- Drives the main belt of a linear axis: 25 mm wide, S5M teeth at 5 mm pitch, 120 mm of belt to a turn.
- Datum: the belt's middle.
- Runs in two 6204 bearings (20 mm bore), 17 to 31 mm out on each side.
- Two belt flanges, bore 33 mm, 1.5 mm thick, 27 mm apart.
- On one side a driven pulley, bore 15 mm, seats 42 mm out. A retainer presses on it 62 mm out with an M6 screw. It has a 5 × 5 × 16 key.
- Must pass through a 47 mm bore with its flanges on.
- Peak torque 10.8 N m at up to 2,000 rpm. The main belt pulls up to 1,700 N; the belt on the driven pulley pulls about 600 N, 58.5 mm out.
- 600 a year.

At 120 mm a turn and 5 mm pitch the pulley has 24 teeth. I cut them in the shaft itself, so the main belt's torque needs no key or hub. It is C45, turned from bar and hobbed, with the bearing journals ground to 20.01 mm for a light press.

The flanges press onto seats of 33.05 mm beside the teeth and are staked. They are the widest part at 42 mm, so the finished shaft still passes the 47 mm bore.

The 15 mm end is the weak place. At the start of the keyway the outer belt bends it with 600 N × 14.5 mm = 8.7 N m. Counting only the 12 mm core under the keyway, bending gives 51 MPa and torque 32 MPa, together about 75 MPa. The screw's hole raises that by less than a tenth, which is still little for C45.

The end stops at 61.5 mm, half a millimetre short of the retainer's seat, so the M6 screw clamps the pulley against the step and not the shaft's own end.

CAD program (build123d, mm):

```python
"""Drive shaft."""

import math
from build123d import *

PITCH = {2.5: 0.45, 3: 0.5, 4: 0.7, 5: 0.8, 6: 1, 12: 1}
TAP_DRILL = {2.5: 2.05, 3: 2.5, 4: 3.3, 5: 4.2, 6: 5, 12: 11}
LEAD_IN = 0.5
STAKE = 0.6
STAKE_GROOVE = 0.45
BELT_PITCH = 5
TOOTH_W = 3.25
CORD = 0.48
MAIN_BELT_W = 25
SMALL_TEETH = 24
GAP_DEPTH, GAP_TIP_R, GAP_ROOT_R, GAP_PLAY = 1.77, 0.55, 0.3, 0.02  # S5M groove, cut close for positioning; the belt's teeth seat on its floor
MAIN_FACE = MAIN_BELT_W + 2
FLANGE_BORE = 33
FLANGE_T = 1.5
FLANGE_PRESS = 0.05


def pitch_radius(teeth):
    return teeth * BELT_PITCH / (2 * math.pi)


def tip_radius(teeth):
    return round(pitch_radius(teeth) - CORD, 2)


DRIVE_BEARING = (20, 47, 14, 28.6)  # 6204: bore, outside, width, inner ring
HOUSING_FRONT = 31
SHAFT_SHOULDER, SHAFT_NECK, SHAFT_END_D, SHAFT_STEP, SHAFT_END = 26, 19, 15, 42, 61.5
JOURNAL_PRESS, SLIP_FIT, SHAFT_THREAD = 0.01, 0.02, 16
SHAFT_KEY, SHAFT_KEY_Z = (5, 16, 3, 2.3), 52  # DIN 6885 A: width, length, depth in the shaft, depth in the hub
UP = (0, 0, 1)
SIDES = (-1, 1)
HANGING = (Align.CENTER, Align.CENTER, Align.MAX)


def on_face(point, normal):
    """A place whose Z is the outward normal of a face."""
    return Plane(point, x_dir=(0, 1, 0) if normal[0] else (1, 0, 0), z_dir=normal).location


def flipped(corners):
    return [(r, -z) for r, z in reversed(corners)]


def rectangle(x0, x1, y0, y1, r=0):
    return [(x0, y0, r), (x1, y0, r), (x1, y1, r), (x0, y1, r)]


def profile(corners, voids=(), plane=Plane.XY):
    """A sketch through corners (u, v) or (u, v, radius), less its voids."""
    with BuildSketch(plane) as sketch:
        for k, loop in enumerate([corners, *voids]):
            Polygon(*[p[:2] for p in loop], align=None, mode=Mode.SUBTRACT if k else Mode.ADD)
            for u, v, r in [p for p in loop if len(p) > 2 and p[2]]:
                fillet(sketch.vertices().sort_by_distance((u, v, 0))[0], r)
    return sketch.sketch


def drilled(points, normal, d, depth):
    with Locations(*[on_face(p, normal) for p in points]):
        Cylinder(d / 2, depth, align=HANGING, mode=Mode.SUBTRACT)


def pilot_depth(size, thread):
    return thread + 2.5 * PITCH[size]


def tapped(points, normal, size, thread):
    drilled(points, normal, TAP_DRILL[size], pilot_depth(size, thread))
    drilled(points, normal, size, thread)


def turned(corners):
    """Revolves a section (radius, z) about Z."""
    revolve(profile(corners, plane=Plane.XZ), Axis.Z)


def s5m_tooth(depth, play=0):
    """The belt's land is x = 0, and the tooth points to -X."""
    with BuildSketch() as tooth:
        add(profile(rectangle(-depth, CORD / 2, -TOOTH_W, TOOTH_W)))
        for s in SIDES:
            with Locations((CORD, s * TOOTH_W / 2)):
                Circle(TOOTH_W + play, mode=Mode.INTERSECT)
    return tooth.sketch


def toothed_rim(teeth, z0, z1):
    r, gap = tip_radius(teeth), s5m_tooth(GAP_DEPTH, GAP_PLAY)
    with BuildSketch(Plane.XY.offset(z0)) as rim:
        Circle(r)
        with PolarLocations(r, teeth):
            add(gap, mode=Mode.SUBTRACT)
        fillet(rim.vertices().filter_by(lambda v: Vector(v).length > r - GAP_DEPTH / 2), GAP_TIP_R)
        fillet(rim.vertices().filter_by(lambda v: Vector(v).length < r - GAP_DEPTH / 2), GAP_ROOT_R)
    extrude(rim.sketch, z1 - z0)


def shaft_keyway(d, key, z):
    with BuildSketch(Plane.YZ.offset(d / 2 - key[2])) as slot:
        with Locations((0, z)):
            SlotOverall(key[1], key[0], rotation=90)
    extrude(slot.sketch, key[0], mode=Mode.SUBTRACT)


FLANGE_SEAT_R = (FLANGE_BORE + FLANGE_PRESS) / 2
FLANGE_LEAD = 0.3
BEARING_IN = HOUSING_FRONT - DRIVE_BEARING[2]


def flange_seat(z, staked=False):
    """From a pulley's face at z, outward along the seat of its flange; staking spreads the seat's end into the flange's chamfer."""
    r, end = FLANGE_SEAT_R, z + FLANGE_T
    if staked:
        return [(r, z), (r, end - STAKE), (r + STAKE, end), (r, end), (r - STAKE_GROOVE, end - STAKE_GROOVE), (r - 2 * STAKE_GROOVE, end)]
    return [(r, z), (r, end - FLANGE_LEAD), (r - FLANGE_LEAD, end)]


def shaft_side(stock=0, staked=False):
    """From the teeth outward to the end of a journal; stock is what is left on it for grinding."""
    journal, face = (DRIVE_BEARING[0] + JOURNAL_PRESS) / 2 + stock, MAIN_FACE / 2
    return [*flange_seat(face, staked), (SHAFT_SHOULDER / 2, face + FLANGE_T), (SHAFT_SHOULDER / 2, BEARING_IN), (journal, BEARING_IN),
            (journal, HOUSING_FRONT - LEAD_IN), (journal - LEAD_IN, HOUSING_FRONT)]


def shaft_nose(stock=0):
    end = (SHAFT_END_D - SLIP_FIT) / 2 + stock
    return [(SHAFT_NECK / 2, HOUSING_FRONT), (SHAFT_NECK / 2, SHAFT_STEP), (end, SHAFT_STEP), (end, SHAFT_END - LEAD_IN), (end - LEAD_IN, SHAFT_END)]


staked = True

side, face = shaft_side(staked=staked), MAIN_FACE / 2
with BuildPart() as shaft:
    turned([(0, -HOUSING_FRONT), *flipped(side), *side[:-1], *shaft_nose(), (0, SHAFT_END)])
    toothed_rim(SMALL_TEETH, -face, face)
    shaft_keyway(SHAFT_END_D, SHAFT_KEY, SHAFT_KEY_Z)
    tapped([(0, 0, SHAFT_END)], UP, 6, SHAFT_THREAD)

result = shaft.part
```
